A robot arm stands on a short steel column, and this part fixes the column to a table. Datum: the column's axis.

- Column: square steel tube, 150 mm wide with 3 mm walls and 6 mm corner radii, standing centrally on this part for good.
- Table: four M10 bolts at the corners of a 180 mm square, parallel to the column's sides, with 20 mm washers and a socket to tighten them.
- Floor space: 240 × 240 mm at most.
- Overturning moment: up to 250 Nm in any direction.
- People reach round it, and it must not rust indoors.
- Quantity: 2,500 a year.

The worst case is the arm pulling over a diagonal. If one bolt takes it all, it sees 250 / 0.255 = 980 N. That bolt sits 24 mm from the column's corner, so about 48 mm of plate width bends. At 8 mm thickness this gives 980 × 24 / 512 = 46 MPa, low for S235, which also welds well to the tube.

The plate is 210 mm square. That leaves 15 mm from each hole's centre to the edges, room for the washers, and 30 mm in hand on the floor space. The 11 mm holes give the M10 bolts 1 mm of play.

A flat outline with four holes needs only laser cutting. The corners are rounded to 12 mm. The upper edges and the holes' mouths are broken by 0.5 mm, because the powder coat that follows the welding thins on a sharp edge, and people touch it.

The model, in FreeCAD:

```python
"""Pedestal foot."""

import FreeCAD as App
import Part
from FreeCAD import Vector

STAND_EDGE = 0.5  # the plate's upper edges are broken, for the hand and the powder coat
STAND_FOOT_W = 210
STAND_FOOT_T = 8
STAND_FOOT_ROUND = 12
STAND_HOLES = 180
STAND_HOLE_D = 11

foot = Part.makeBox(
    STAND_FOOT_W, STAND_FOOT_W, STAND_FOOT_T,
    Vector(-STAND_FOOT_W / 2, -STAND_FOOT_W / 2, 0),
)
corners = [e for e in foot.Edges if abs(e.CenterOfMass.z - STAND_FOOT_T / 2) < 0.01]
foot = foot.makeFillet(STAND_FOOT_ROUND, corners)

for x in (-STAND_HOLES / 2, STAND_HOLES / 2):
    for y in (-STAND_HOLES / 2, STAND_HOLES / 2):
        foot = foot.cut(Part.makeCylinder(STAND_HOLE_D / 2, STAND_FOOT_T + 2, Vector(x, y, -1)))

upper_edges = [e for e in foot.Edges if e.CenterOfMass.z > STAND_FOOT_T - 0.01]
foot = foot.makeChamfer(STAND_EDGE, upper_edges)

result = foot
Part.show(result)
```
